- Covers the loudspeaker on the left side of a robot's head and leads its sound to a grille.
- It sits on a flat ring, 3 thick, about 171 × 177, and follows that outline. Positions are (back, up) from the loudspeaker's centre.
- Loudspeaker: 52 mm square flange, 1 thick, with four screw heads 3 high on a 42 square.
- Grille: rounded, about 84 × 87, bonded on the outside.
- The ring holds 6 × 3 magnets flush at (−52, −46), (5, 72) and (60, −15), and has 5.6 mm holes at (−38, 10) and (0, −54).
- Four more screw heads, 2.2 high, stand at 26 and 48 back, 42 below and 48 above.
- Staff take it off without tools to reach the screws.
- Visible and painted; 150 a year.

A dome with a sound duct inside it would need a costly mould with deep cores. At this volume I print it in PA12, then fill and paint it.

The duct stands on the ring round the loudspeaker and widens from 0.7 to 0.85 of the grille's outline. It shuts the sound off from the rest of the hollow, which would otherwise swallow part of it. Its foot has a 54 mm square recess, 5 deep, so flange and screw heads fit under it.

The dome rises 17.7 from the ring to the grille and starts with an upright rim of 1.2, since a feather edge would chip when the cover is pulled off. The hollow round the duct leaves room for the other screw heads.

Three pockets, 3.1 deep, take magnets that meet those in the ring with a 0.1 gap. Magnets resist sliding poorly, so two 5 mm pegs, 2.6 long, locate the cover in the ring's holes.

The part in build123d (millimetres):

```python
"""Left ear cover."""

from build123d import *

BOND = 0.2  # room for glue, across a magnet's pocket
RIM_LAND = 1.2  # a printed dome ends in an upright rim, not a feather edge
MAGNET_D, MAGNET_T, MAGNET_GAP = 6, 3, 0.1
EAR_LINE = [(-122, 1201), (-113, 1256), (-69, 1334), (-32, 1389), (23, 1363), (58, 1291), (57, 1224), (8, 1204), (-56, 1197)]
EAR_INSERT = [(-83, 1240), (-78, 1266), (-57, 1306), (-41, 1332), (-12, 1319), (3, 1282), (7, 1249), (-17, 1240), (-50, 1238)]
EAR_X = 195.3
EAR_RING_T = 3
EAR_TOP_X = 216
EAR_Y, EAR_Z = -37, 1274
EAR_MAGNETS, EAR_PEGS, PEG_D = [(-52, -46), (5, 72), (60, -15)], [(-38, 10), (0, -54)], 5
DUCT_THROAT, DUCT_MOUTH, DUCT_WALL, DUCT_FOOT_W, DUCT_FOOT_H = 0.7, 0.85, 0.06, 54, 5  # sound duct; the first three are shares of the insert's outline
UP = (Align.CENTER, Align.CENTER, Align.MIN)
DOWN = (Align.CENTER, Align.CENTER, Align.MAX)


def loop(points, u):
    """The closed cubic B-spline of the control points, u from 0 to 1."""
    k, t = divmod(u % 1 * len(points), 1)
    weights = ((1 - t) ** 3, 3 * t ** 3 - 6 * t * t + 4, -3 * t ** 3 + 3 * t * t + 3 * t + 1, t ** 3)
    return [sum(w * points[(int(k) + i - 1) % len(points)][c] for i, w in enumerate(weights)) / 6 for c in (0, 1)]


def closed(points):
    return Wire([Edge.make_spline([Vector(p) for p in points], periodic=True, parameters=list(range(len(points) + 1)))])


def ear_outline(blend=0.0, shrink=1.0):
    """Between the ear line (0) and the insert (1), about the ear's middle."""
    pairs = [(loop(EAR_LINE, -k / 27), loop(EAR_INSERT, -k / 27)) for k in range(27)]
    return Face(closed([[(a + (b - a) * blend - c) * shrink for a, b, c in zip(p, q, (EAR_Y, EAR_Z))] for p, q in pairs]))


side = 1

rise = EAR_TOP_X - EAR_X - EAR_RING_T
dome = [(0, 0.05), (0.4, 0.24), (0.75, 0.56), (1, 0.97)]  # share of the rise, blend
duct = [(0, DUCT_THROAT), (rise, DUCT_MOUTH)]
with BuildPart() as hollow:
    loft([Plane.XY.offset(h * (rise - 2.5)) * ear_outline(b, 0.94) for h, b in dome])
    with Locations(*EAR_MAGNETS, *EAR_PEGS):
        Cylinder(MAGNET_D / 2 + 2, rise, align=UP, mode=Mode.SUBTRACT)
    loft([Plane.XY.offset(z) * ear_outline(1, share + DUCT_WALL) for z, share in duct], mode=Mode.SUBTRACT)
    Box(DUCT_FOOT_W + 4, DUCT_FOOT_W + 4, DUCT_FOOT_H + 2, align=UP, mode=Mode.SUBTRACT)
with BuildPart() as cover:
    loft([Plane.XY.offset(max(h * rise, RIM_LAND)) * ear_outline(b) for h, b in dome])
    extrude(cover.faces().sort_by(Axis.Z)[0], RIM_LAND)
    add(hollow.part, mode=Mode.SUBTRACT)
    loft([Plane.XY.offset(z) * ear_outline(1, share) for z, share in duct], mode=Mode.SUBTRACT)
    Box(DUCT_FOOT_W, DUCT_FOOT_W, DUCT_FOOT_H, align=UP, mode=Mode.SUBTRACT)
    with Locations(*EAR_MAGNETS):
        Cylinder((MAGNET_D + BOND) / 2, MAGNET_T + MAGNET_GAP, align=UP, mode=Mode.SUBTRACT)
    with Locations(*EAR_PEGS):
        Cylinder(PEG_D / 2, EAR_RING_T - 0.4, align=DOWN)
    chamfer(cover.edges().group_by(Axis.Z)[0], 0.6)
    if side < 0:
        mirror(about=Plane.XY, mode=Mode.REPLACE)

result = cover.part
```
